This is the pressure case of a tilting underwater camera for 300 m of sea water, 30 a year. Measured along the optical axis from the tilt axis, a flat glass of 68 × 10 mm goes in at the front, under a screwed ring that seats at +47 mm and leaves 56 mm clear; a rear cap with a 66 mm sealing spigot, 9 mm long, seats at −45 mm and carries the camera module, which is 42 mm square. Ring and cap each have six M4 screws on an 80 mm circle. Two side brackets bear on flat faces 90 mm apart, each with two M4 screws 15 mm to either side of the tilt axis, on a line that is level when the camera looks 15° up.

At 300 m the sea presses on the glass with 3 MPa × 3630 mm² = 10.9 kN. The glass therefore sits on an inner lip, which the sea pushes it against: the ring between 56 and 68 mm carries 9 MPa, and the lip is 7 mm thick. An O-ring groove in the bore seals on the glass's rim.

I turn the body from 6061, bored from both ends, and anodise it. Its ends are 90 mm across. With a 66 mm bore the wall is 12 mm, which the M4 threads need more than the pressure does.

On a 90 mm cylinder, faces 90 mm apart would be mere lines. So the middle 52 mm swells to 98 mm, and milling it back gives flats about 39 mm wide. Their screw holes lie on a line turned 15° to the optical axis and are blind, with about 3 mm left to the bore. A shallow groove, 4 mm wide, runs round this belly.

The part in FreeCAD (millimetres):

```python
"""Camera body."""

import FreeCAD as App
import Part
from FreeCAD import Vector
from math import cos, radians, sin

SIDES = (-1, 1)
PITCH = {3: 0.5, 4: 0.7, 5: 0.8, 6: 1, 8: 1.25, 10: 1.5, 16: 2}  # ISO 261 coarse
LEAD = 0.5
SLIP = 0.05
CORD = 2
GROOVE_W = 2.65
SQUEEZE = 0.2
TILT_POSE = 15
CAMERA_D, CAMERA_BELLY_D, CAMERA_BELLY, CAMERA_BACK, CAMERA_FRONT, CAMERA_BORE, CAMERA_PCD = 90, 98, 26, -45, 47, 66, 80
WINDOW_D = 68
WINDOW_T = 10
APERTURE = 56
CAMERA_GROOVE = (9, 13, 1.5)
CHEEK_SCREWS = [(s * 15, 0) for s in SIDES]
WINDOW_AT = CAMERA_FRONT - WINDOW_T - 0.2  # the ring keeps the glass in without clamping it
HEAD_HALF = CAMERA_D / 2


def polar(radius, angle):
    return radius * cos(radians(angle)), radius * sin(radians(angle))


def circle_of(count, diameter, z, first=0):
    """Points on a bolt circle."""
    return [Vector(*polar(diameter / 2, first + 360 * k / count), z) for k in range(count)]


def turned(corners):
    """A turned piece through corners (r, z) or (r, z, chamfer)."""
    points = []
    for before, corner, after in zip(corners[-1:] + corners, corners, corners[1:] + corners[:1]):
        here = Vector(corner[0], 0, corner[1])
        if len(corner) > 2:
            points += [here + (Vector(n[0], 0, n[1]) - here).normalize() * corner[2] for n in (before, after)]
        else:
            points.append(here)
    face = Part.Face(Part.makePolygon(points + points[:1]))
    return face.revolve(Vector(0, 0, 0), Vector(0, 0, 1), 360)


def groove(radius, z, way=1, inward=-1, cord=CORD, width=GROOVE_W):
    """Corners of an O-ring groove that seals on radius, from z on."""
    face, root = radius - SLIP / 2 * (inward < 0), radius + inward * cord * (1 - SQUEEZE)
    return [(face, z), (root, z), (root, z + way * width), (face, z + way * width)]


def holes(piece, places, d, depth):
    """Cuts a hole into the piece at each place, a point and the way out of the piece."""
    return piece.cut([Part.makeCylinder(d / 2, depth, point, out * -1) for point, out in places])


def tapped(piece, places, thread, depth):
    """Blind tapped holes, drilled two pitches deeper."""
    piece = holes(piece, places, thread, depth)
    return holes(piece, places, round(thread - PITCH[thread], 1), depth + 2 * PITCH[thread])


RING_SCREWS = [(p, Vector(0, 0, 1)) for p in circle_of(6, CAMERA_PCD, CAMERA_FRONT)]
CAP_SCREWS = [(p, Vector(0, 0, -1)) for p in circle_of(6, CAMERA_PCD, CAMERA_BACK)]
tilt = App.Rotation(Vector(1, 0, 0), TILT_POSE - 90)
CAMERA_SEATS = [(tilt.multVec(Vector(s * HEAD_HALF, u, v)), Vector(s, 0, 0)) for s in SIDES for u, v in CHEEK_SCREWS]

rim, belly, seat, (start, end, deep) = CAMERA_D / 2, CAMERA_BELLY_D / 2, WINDOW_AT, CAMERA_GROOVE

# the belly, with a flat on each side for the cheeks
middle = turned([(0, -CAMERA_BELLY), (belly, -CAMERA_BELLY, 2), (belly, start), (belly - deep, start), (belly - deep, end), (belly, end),
                 (belly, CAMERA_BELLY, 2), (0, CAMERA_BELLY)])
middle = middle.common(Part.makeBox(2 * HEAD_HALF, 2 * CAMERA_D, CAMERA_D, Vector(-HEAD_HALF, -CAMERA_D, -CAMERA_D / 2)))

back = turned([(0, CAMERA_BACK), (rim, CAMERA_BACK, LEAD), (rim, -CAMERA_BELLY), (0, -CAMERA_BELLY)])
front = turned([(0, CAMERA_BELLY), (rim, CAMERA_BELLY), (rim, CAMERA_FRONT, LEAD), (0, CAMERA_FRONT)])
inside = turned([(0, CAMERA_FRONT), (WINDOW_D / 2 + LEAD, CAMERA_FRONT), (WINDOW_D / 2, CAMERA_FRONT - LEAD),
                 *groove(WINDOW_D / 2, seat + 6, -1, inward=1), (WINDOW_D / 2, seat), (APERTURE / 2, seat), (APERTURE / 2, seat - 7),
                 (CAMERA_BORE / 2, seat - 7), (CAMERA_BORE / 2, CAMERA_BACK + 0.8), (CAMERA_BORE / 2 + 0.8, CAMERA_BACK), (0, CAMERA_BACK)])

body = middle.fuse([back, front]).cut(inside)
body = tapped(body, RING_SCREWS + CAP_SCREWS, 4, 9.5)
body = tapped(body, CAMERA_SEATS, 4, 7.5)

result = body
Part.show(result)
```
